Design the fixed axle for the slowest intermediate gear of a small servo. Measured up from the floor of its blind hole, 1.5 mm across in a glass-filled nylon deck, the hole ends at 2.65 mm. The gear, tempered alloy steel at 34 HRC with a reamed 1.5 mm bore, runs from 2.70 to 9.30 mm. A 1.505 mm socket in the removable cover starts at 9.45 and ends at 12.8 mm; the mouths of hole and socket are chamfered 0.3 mm. Tooth forces at stall are 55 N at 4.85 mm and 27 N at 8.5 mm; the gear turns at about 550 rpm in grease. The axle must stay in the deck when the cover comes off. Yearly need: 20,000.

The axle is a beam held by the deck and the cover, 7.4 mm apart between their chamfers. If both forces pulled the same way, the moment would be about 100 N mm. A 1.485 mm pin then sees 100 / 0.32 = 310 MPa, which hardened 100Cr6 carries easily. At 60 HRC it is also much harder than the gear, so the two don't gall.

The journal is ground 0.015 mm under the gear's bore, a gap that holds grease. A length of 12 mm puts 2.55 mm of it in the cover's socket and leaves 0.8 mm free above, so the cover never bears on the pin's end.

To stay in the deck, the lowest 1.5 mm is left at 1.51 mm and knurled; the crests bite into the nylon. The header sizes the blank, and the knurl is rolled on before hardening. Both ends are chamfered to find their holes.

The part in build123d (millimetres):

```python
"""Pin C."""

from build123d import *

EDGE_BREAK = 0.15
PIN_C_D = 1.5
PIN_C_L = 12
PIN_PLAY = 0.015  # ground off the pin, and filled with grease
PIN_KNURL_L, PIN_GRIP = 1.5, 0.01  # the foot's size before rolling; the knurl's crests rise from it and bite into the deck


def half_section(points):
    """A turned piece's half section from (diameter, height) corners."""
    with BuildSketch(Plane.XZ) as section:
        with BuildLine():
            Polyline([(d / 2, z) for d, z in points], close=True)
        make_face()
    return section.sketch


bore = PIN_C_D
length = PIN_C_L

c, foot_d, d = EDGE_BREAK, bore + PIN_GRIP, bore - PIN_PLAY
with BuildPart() as part:
    revolve(half_section([
        (0, 0), (d - 2 * c, 0), (foot_d, 2 * c), (foot_d, PIN_KNURL_L), (d, PIN_KNURL_L), (d, length - c), (d - 2 * c, length), (0, length)]), Axis.Z)

result = part.part
```
